- Keeps a swinging lever of a robot claw clear of the claw's plate.
- It sits on an M3 pivot screw between the two, which lie 3.6 mm apart; 0.1 mm of that is the lever's end play, set by a lock nut.
- The levers' eyes are 8 mm across or more. The closest two pivots are 10 mm apart.
- The lever is pushed sideways with up to 140 N and should not tilt.
- 15,000 a year; runs dry.

The length is what counts: 3.5 mm, so that 0.1 mm of play is left. A stack of seven 0.5 mm washers would cost nothing to make, but each may be 0.05 mm out. Together that is up to 0.35 mm, more than the play itself. The lock nut could still set the play, but the lever would stand too high or too low for the claw's finger that it carries.

So it is one ring, drilled and parted from 6061 bar on a lathe, then faced to length. The outside is 7.5 mm: nearly the full 8 mm eye for support against tilting, and 2.5 mm clear of its neighbour on pivots 10 mm apart. The bore is 3.2 mm, an easy fit on the screw, because the ring locates nothing sideways. Chamfers of 0.3 mm keep burrs off the face on which the lever turns, at its outer edge and at the bore. Both ends of the bore have them, because a drilling burr there would hold the lever off the face, and one of only 0.1 mm would use up all the play.

The part in CadQuery (millimetres):

```python
"""Pivot spacer."""

import cadquery as cq

M3_CLEAR = 3.2
WASHER_T = 0.5
BREAK = 0.3  # chamfer of turned edges
CLAW_T = 2.5
PLAY = 0.1  # end play of a pivot, set by its lock nut
CRANK_Z = CLAW_T + 2 * WASHER_T + PLAY  # the levers' backs, from the claw's plate
SPACER_D, SPACER_L = 7.5, CRANK_Z - PLAY  # behind the idle crank and the front links

spacer = (
    cq.Workplane("XY")
    .circle(SPACER_D / 2)
    .circle(M3_CLEAR / 2)
    .extrude(SPACER_L)
    .edges("%CIRCLE")
    .chamfer(BREAK)  # the bore's edges too: a burr there would lift the lever
)

result = spacer
```
